The steering axle of a 10 t cart rocks about a pin of 45 mm that lies along the cart. The pin is fixed in the axle's beam and turns in two brackets on the frame. The part in question holds the pin in the beam. Measure along the pin from the beam's middle.

- Bracket faces: ±56 mm. A bronze thrust washer, 46 x 74 x 1.5 mm, lies at each.
- The beam has two 15 mm webs, from 25 to 40 mm on each side, with 75.4 mm holes.
- A 10 mm spring pin, 70 mm long, crosses the pin vertically at -9 mm and must lock it. Its way in is a 20 mm hole at -9 mm in each of the beam's two flanges, which lie 81 to 101 mm above and below the pin's axis.
- Loads: 64 kN vertically, 20 kN along the pin, and 16.3 kN m about the vertical when one wheel is blocked.
- The beam is welded. Yearly number: 40.

The blocked wheel decides the length, since the bore must hold the pin against 16.3 kN m. Spread along 108 mm of a 45 mm bore, that is about 190 MPa at the ends, which S355 can take. It falls with the square of the length, so the sleeve uses all the room there is: 112 mm between the brackets, less two washers and 1 mm of play.

The outside of 75 mm fits the webs' holes for welding and backs the thrust washers. With 1 mm chamfers, 20 kN along the pin presses on them with about 8 MPa.

It is bored from hollow bar, which wastes little. Welding would pull a finished bore out of true, so the bore is honed in the welded beam. The 10 mm cross hole at -9 mm is drilled then too, in line with the spring pin's way.

CAD program (CadQuery, mm):

```python
"""Pivot sleeve. z runs along the pin from the beam's middle; x is vertical in the cart."""

import cadquery as cq

WHEEL_D = 406
AXLE_Z = WHEEL_D / 2
KINGPIN_D = 45
LOCK_PIN_D = 10
KNUCKLE_H = 90
THRUST_H = 20
WASHER_T = 1.5
THROAT = KNUCKLE_H + THRUST_H + WASHER_T + 0.5
BEAM_Z = AXLE_Z + KNUCKLE_H / 2 + THRUST_H - THROAT / 2
PIN_OFFSET = BEAM_Z - AXLE_Z  # how far the cross hole lies from the beam's middle
SLEEVE_D, SLEEVE_L = 75, THROAT - 2 * WASHER_T - 1

sleeve = (
    cq.Workplane("XY", origin=(0, 0, -SLEEVE_L / 2))
    .circle(SLEEVE_D / 2)
    .circle(KINGPIN_D / 2)
    .extrude(SLEEVE_L)
    .edges("%CIRCLE")
    .chamfer(1)
)

cross_hole = (
    cq.Workplane("YZ", origin=(-SLEEVE_D, 0, -PIN_OFFSET))
    .circle(LOCK_PIN_D / 2)
    .extrude(2 * SLEEVE_D)
)

result = sleeve.cut(cross_hole)
```
